The drive motors of a wafer stage stick out into the clean room, so each needs a closed housing. Take the motor's axis and its mounting face as datum.

The motor is 28 mm square and 51 mm long, with 2.5 mm chamfers on its long edges. It stands on a mount 40 mm square, which has four M3 threads on a 33 mm square around the motor. The motor is already on the mount when the housing goes over it.

Four thin leads leave one side of the motor, 45 mm from the face. They run back to the mount under a flat cover bar, which lies 20 mm from the axis on that side and has a channel 8 mm wide.

A separate cap closes the far end. It has an M35 × 1 outside thread on a spigot 8 mm long.

The housing carries no load beyond its cap. We build 200 a year.

Across its chamfered corners the motor measures 2 × √(14² + 11.5²) = 36.2 mm. A 37 mm bore clears it by 0.4 mm a side. The outside is 39.5 mm, which gives a 1.25 mm wall and passes 0.25 mm under the cover bar.

The can is turned from 6061-T6, and its flange and slot are then milled. The flange is 40 mm square, like the mount, and 3.5 mm thick. Its four screws stand in the corners, outside the tube, where a key can reach them.

The M35 × 1 thread is narrower than the motor, so the wide bore starts at the flange and runs 56 mm deep, 5 mm past the motor. The can is 68 mm long, and its last 10 mm are threaded, so the cap's 8 mm spigot cannot bottom.

The leads leave through a slot 6 mm wide, from 32 to 50 mm, which lies over the place where they come out of the motor.

The model, in OpenSCAD:

```openscad
// Motor can.

$fn = 96;
eps = 0.01;

PITCH = 1;
CLEAR = 3.4;  // M3
MOUNT_W = 40;
CAN_D = 39.5;
CAN_BORE = 37;
CAN_L = 68;
CAN_FLANGE = 3.5;
CAN_SCREWS = [for (x = [-16.5, 16.5], y = [-16.5, 16.5]) [x, y]];
CAN_DEEP = 56;
CAN_THREAD = 35;  // M35 x 1
CAN_THREAD_L = 10;
CAN_SLOT = [-3, 3, 32, 50, 2.5];  // the leads' slot: x0, x1, y0, y1, radius

// A rectangle with rounded corners: x0, x1, y0, y1, radius
module rounded(f) {
    offset(r = f[4])
        offset(delta = -f[4])
            translate([f[0], f[2]])
                square([f[1] - f[0], f[3] - f[2]]);
}

module can() {
    difference() {
        union() {
            translate([-MOUNT_W / 2, -MOUNT_W / 2, 0])
                cube([MOUNT_W, MOUNT_W, CAN_FLANGE]);
            cylinder(d = CAN_D, h = CAN_L);
        }

        translate([0, 0, -eps])
            cylinder(d = CAN_THREAD - PITCH, h = CAN_L + 2 * eps);
        translate([0, 0, CAN_L - CAN_THREAD_L])
            cylinder(d = CAN_THREAD, h = CAN_THREAD_L + eps);
        translate([0, 0, -eps])
            cylinder(d = CAN_BORE, h = CAN_DEEP + eps);

        for (p = CAN_SCREWS)
            translate([p[0], p[1], -eps])
                cylinder(d = CLEAR, h = CAN_FLANGE + 2 * eps);

        rotate([90, 0, 90])
            linear_extrude(CAN_D / 2 + eps)
                rounded(CAN_SLOT);
    }
}

can();
```
